A drone's arm folds 80° on this pin and must stay at any angle by friction, so the pin may not turn with it; 200 are needed a year, for outdoor use. Measured along the pin from the middle of the arm's 24 mm tongue, which has a 6 mm bush, 8 mm long and flush with the tongue, and a 1 mm friction washer on each side, one lug runs from +13.2 to +24 with a 10 mm reamed bore and a slot across its outer face, 2.5 wide and 3.5 deep, for a 2 × 14 mm spring pin. The other lug runs from −13 to −24 with a 6 mm reamed bore, followed by disc springs 8.4 mm thick that pull with 2.7 kN and an M5 locknut 6.2 mm high; flight loads the pin crosswise with 1 kN.

The pin is both a hinge and a drawbolt. Its head is 9.96 mm across and slides in the reamed lug, so the springs can press its shoulder onto the friction washer. The head is 12 mm long and ends 1 mm outside the lug. A 2 mm cross hole, 9.5 mm from the shoulder, takes the spring pin that lies in the slot and stops rotation.

The 5.96 mm shank runs through bushes and far lug. It ends 1 mm short of the springs' outer face, so the nut bears on the springs and not on the shank.

The springs' pull alone is felt most in the 3.8 mm thread relief: 2,700 N / 11.34 mm² = 238 MPa. The middle of the shank is stressed more, because flight bends it too. Each bush passes on 500 N, 10.5 mm from the middle of its lug: 5,250 N mm / 20.8 mm³ = 253 MPa. The springs add 2,700 N / 27.9 mm² = 97 MPa, which makes 350 MPa. Hardened 420 stainless carries that and resists wear in the bushes. The pin is turned, threaded and cross-drilled, then hardened and ground.

The part in build123d (millimetres):

```python
"""Hinge pin. z = 0 is the head's shoulder, 13 mm from the middle of the tongue; the head points to +z."""

from collections import namedtuple
from build123d import *

LOW = (Align.CENTER, Align.CENTER, Align.MIN)
CUT = Mode.SUBTRACT
AFT = (-1, 0, 0)
PITCH = {2.2: 0.99, 2.5: 0.45, 2.9: 1.305, 3: 0.5, 4: 0.7, 5: 0.8, 8: 1.25, 12: 0.75}
Drilled = namedtuple("Drilled", "at along d depth tap sink ream", defaults=(False, 0, False))


def facing(at, way):
    return Location(Plane(at, z_dir=way))


ROOT_W = 48
TONGUE_W = 24
FRICTION_T = 1
DISC_PACK_H = 8.4
FORK_HALF = TONGUE_W / 2 + FRICTION_T
PIN_HEAD_D = 10
PIN_HEAD_H = 12
PIN_KEY = (2, 14)
PIN_KEY_Y = 22.5
PIN_SHANK = FORK_HALF + ROOT_W / 2 + DISC_PACK_H - 1
HINGE_PIN = [(0, PIN_HEAD_H), (PIN_HEAD_D - 0.04, PIN_HEAD_H, 0.5), (PIN_HEAD_D - 0.04, 0, 0.3), (5.96, 0), (5.96, -PIN_SHANK, 0.5), (3.8, -PIN_SHANK),
             (3.8, -PIN_SHANK - 1.5), (5, -PIN_SHANK - 1.5), (5, -PIN_SHANK - 9, 0.6), (0, -PIN_SHANK - 9)]


def drill(holes, run_out=3):
    """Plain, tapped and countersunk holes. A tapped one is drilled run_out pitches deeper, unless it goes "through"."""
    for hole in holes:
        with Locations(facing(hole.at, hole.along)):
            Cylinder(hole.d / 2, hole.depth, align=LOW, mode=CUT)
            if hole.tap is True and run_out:
                Cylinder((hole.d - PITCH[hole.d]) / 2, hole.depth + run_out * PITCH[hole.d], align=LOW, mode=CUT)
            if hole.sink:
                Cone(hole.sink / 2, hole.d / 2, (hole.sink - hole.d) / 2, align=LOW, mode=CUT)


def chamfered(section):
    """A half section as (radius, z) corners, with its chamfers cut."""
    points = [Vector(p[0] / 2, p[1]) for p in section]
    outline = []
    for k, (p, here) in enumerate(zip(section, points)):
        sides = (points[k - 1], points[(k + 1) % len(points)])
        outline += [here + (side - here).normalized() * p[2] for side in sides] if len(p) > 2 else [here]
    return [(p.X, p.Y) for p in outline]


def shape(points, plane=Plane.XY, radius=0):
    with BuildSketch(plane) as sketch:
        with BuildLine():
            Polyline(*points, close=True)
        make_face()
        if radius:
            fillet(sketch.vertices(), radius)
    return sketch.sketch


def spin(section):
    revolve(shape(chamfered(section), Plane.XZ), Axis.Z)


PIN_KEY_HOLE = Drilled((PIN_HEAD_D / 2, 0, PIN_KEY_Y - FORK_HALF), AFT, PIN_KEY[0], PIN_HEAD_D)

with BuildPart() as pin:
    spin(HINGE_PIN)
    drill([PIN_KEY_HOLE])

result = pin.part
```
